One finger, with 80 N at most, must unlock a pair of locking pliers through this part. It turns on a 2.9 mm rivet inside the moving handle, a channel 4.4 mm wide inside. Take that rivet as origin, x toward the opposite handle and y toward the jaws.

When locked, a 4 mm thick link lies with its edge near (9, -12) and presses there with 95 N. The lever is the link's stop, and lifting it must push the link away. At rest the lever backs on to the channel's floor at (-11, -52). The channel ends at y = -65, and the finger needs room beyond it. The lift must end at about 23 degrees, so that the tail can't hook behind the adjusting knob; the floor is within reach at (-10, 8), and rounded there. Bare fingers, oil and damp; 50,000 a year.

The finger's force sets the proportions. The hump that carries the link is about 15 mm from the rivet and the tail runs to 88 mm, so the finger has 5.7 times the leverage. The link's 95 N then needs 17 N at the tail, which leaves most of the 80 N for friction.

I blank it from 4 mm C45 plate, which slides in the 4.4 mm channel, then harden it to 45 HRC, since the hump rubs each time the tool is released. Bare C45 would rust in the damp, so it is nickel-plated after that. The back is curved to lie on the channel's floor, which takes the link's push while the tool is locked.

Above the rivet a short nose swings on to the floor at 23 degrees and ends the lift. It is coined to a 1.6 mm land to bed in the rounded floor. The tail stands nearly 23 mm past the channel, and its edges are coined to a 1.5 mm radius for a bare finger.

The model, in FreeCAD:

```python
"""Release lever."""

import math

import FreeCAD as App
import Part
from FreeCAD import Vector

ORIGIN = (0, 0)
LIFT = 23
SHEET = 2
PLATE = 4
SIDE_PLAY = 0.4
NARROW = PLATE + SIDE_PLAY + 2 * SHEET  # moving handle at link and lever
LEVER_RIVET = (3, 4.5, 1.5, NARROW)
LEVER = [(-6.2, 11.5, 1.5), (-1.5, 11.5, 2), (9.4, -12.25, 2), (1, -27, 45), (-4.3, -61, 200), (-7, -88, 3.2),
         (-12.4, -87.5, 2), (-11, -52.4, 100), (-6.5, -25, 100)]
TAIL_START, TAIL_SLANT, TAIL_EDGE_R = Vector(0, -30, 0), 45, 1.5  # from here on its edges are coined round
NOSE_LAND, NOSE_BEVEL = 1.6, 2
LEVER_FLOOR = 189

Z_AXIS = Vector(0, 0, 1)


def outline(corners):
    points = [Vector(x, y, 0) for x, y, r in corners]
    arcs = []
    for i, (x, y, r) in enumerate(corners):
        corner = points[i]
        back = (points[i - 1] - corner).normalize()
        ahead = (points[(i + 1) % len(points)] - corner).normalize()
        half = back.getAngle(ahead) / 2
        inward = (back + ahead).normalize()
        setback = r / math.tan(half)
        arcs.append((corner + back * setback,
                     corner + inward * (r / math.sin(half) - r),
                     corner + ahead * setback))
    edges = []
    for i, (start, middle, end) in enumerate(arcs):
        edges.append(Part.Arc(start, middle, end).toShape())
        edges.append(Part.LineSegment(end, arcs[(i + 1) % len(arcs)][0]).toShape())
    return Part.Face(Part.Wire(edges))


def slab(corners, thickness):
    return outline(corners).translated(Vector(0, 0, -thickness / 2)).extrude(Vector(0, 0, thickness))


def through(body, holes):
    for centre, d in holes:
        body = body.cut(Part.makeCylinder(d / 2, 2 * PLATE, Vector(*centre, -PLATE)))
    return body


LEVER_HOLES = [(ORIGIN, LEVER_RIVET[0])]


def nose_bevels(body, angle):
    """What coining takes off both edges of the nose that reaches furthest toward this angle."""
    tip = body.rotated(Vector(), Z_AXIS, -angle).optimalBoundingBox().XMax
    profile = [(tip, NOSE_LAND / 2), (tip + 1, NOSE_LAND / 2), (tip + 1, PLATE / 2), (tip - NOSE_BEVEL, PLATE / 2)]
    points = [Vector(x, -30, z) for x, z in profile]
    bevel = Part.Face(Part.makePolygon(points + points[:1])).extrude(Vector(0, 60, 0))
    return bevel.fuse(bevel.mirror(Vector(), Z_AXIS)).rotated(Vector(), Z_AXIS, angle)


blank = slab(LEVER, PLATE)
head = blank.common(
    Part.makeBox(200, 100, 2 * PLATE, Vector(-100, 0, -PLATE))
    .rotated(Vector(), Z_AXIS, TAIL_SLANT)
    .translated(TAIL_START)
)
rims = [e for e in blank.Edges if e.BoundBox.ZLength < 0.1]
lever = blank.makeFillet(TAIL_EDGE_R, rims)
lever = lever.fuse(head).removeSplitter()
lever = lever.cut(nose_bevels(blank, LEVER_FLOOR - LIFT))
lever = through(lever, LEVER_HOLES)

result = lever
Part.show(result)
```
